Holds the actuator that rolls a robot's wrist in the end of its forearm.

- Datum: the end face of the forearm tube, z outward.
- Tube: 70 outside, bored to 64.8 for a depth of 29. Four countersunk holes for M4 × 8 screws lie at z = −18, 90° apart.
- Actuator: body 50 across and 42 long, pointing into the tube. Its flange is 64 across and 4 thick, with its seat at z = +4 and four 3.4 holes on a 57 circle, midway between the tube's screws.
- Torque up to 14 N m both ways, with about 6 N m of bending.
- The actuator must come out toward the wrist without taking the tube off.
- Occasional splashes.
- Yearly need: 40.

Everything here is concentric, so the mount is a ring turned from 6061, and tube and actuator share one axis.

It is 64.7 outside and 50.06 inside, which leaves a wall of 7.3. That is just enough for M3 threads on the 57 circle, with about 2 of metal on either side. They are 8 deep. A rim 70 across and 4 thick stops against the tube, lies flush with it, and puts the actuator's seat at its height.

The ring reaches 28 into the tube, to take the bending over a good length and to place four radial M4 threads at z = −18. At 14 N m each of them carries 14 / (4 × 0.032) = 109 N, and each M3 carries 123 N. An M4 × 8 screw ends at radius 27, which is 2 clear of the actuator's body.

CAD program (OpenSCAD, mm):

```openscad
// Roll mount.

$fn = 96;

TUBE_D = 70;
TUBE_X = [106, 332];
ACT_D = 50;
ACT_PCD = 57;
TUBE_SCREW_X = [120, 314];
PITCH = 0.5;  // M3

TUBE_SEAT = 64.8;
MOUNT_L = 28;
MOUNT_LIP = 4;

eps = 0.01;

// A body of revolution about Z through (diameter, z)
module turned(profile) {
    rotate_extrude($fn = 192)
        polygon([for (p = profile) [p[0] / 2, p[1]]]);
}

// Goes down from the origin
module hole(d, depth) {
    translate([0, 0, -depth])
        cylinder(d = d, h = depth + eps);
}

// A blind thread, with the tap drill 2.5 pitches deeper.
module tapped(size, pitch, depth) {
    hole(size, depth);
    hole(size - pitch, depth + 2.5 * pitch);
}

module roll_mount_body() {
    d = TUBE_SEAT - 0.1;
    bore = ACT_D + 0.06;
    turned([
        [bore, -MOUNT_L],
        [d - 1.6, -MOUNT_L],
        [d, 0.8 - MOUNT_L],
        [d, 0],
        [TUBE_D, 0],
        [TUBE_D, MOUNT_LIP],
        [bore + 1, MOUNT_LIP],
        [bore, MOUNT_LIP - 0.5]
    ]);
}

difference() {
    roll_mount_body();

    for (a = [45 : 90 : 315])
        rotate([0, 0, a])
            translate([ACT_PCD / 2, 0, MOUNT_LIP])
                tapped(3, PITCH, 8);

    for (a = [0 : 90 : 270])
        rotate([0, 0, a])
            translate([TUBE_D / 2, 0, TUBE_SCREW_X[1] - TUBE_X[1]])
                rotate([0, 90, 0])
                    hole(4, 12);
}
```
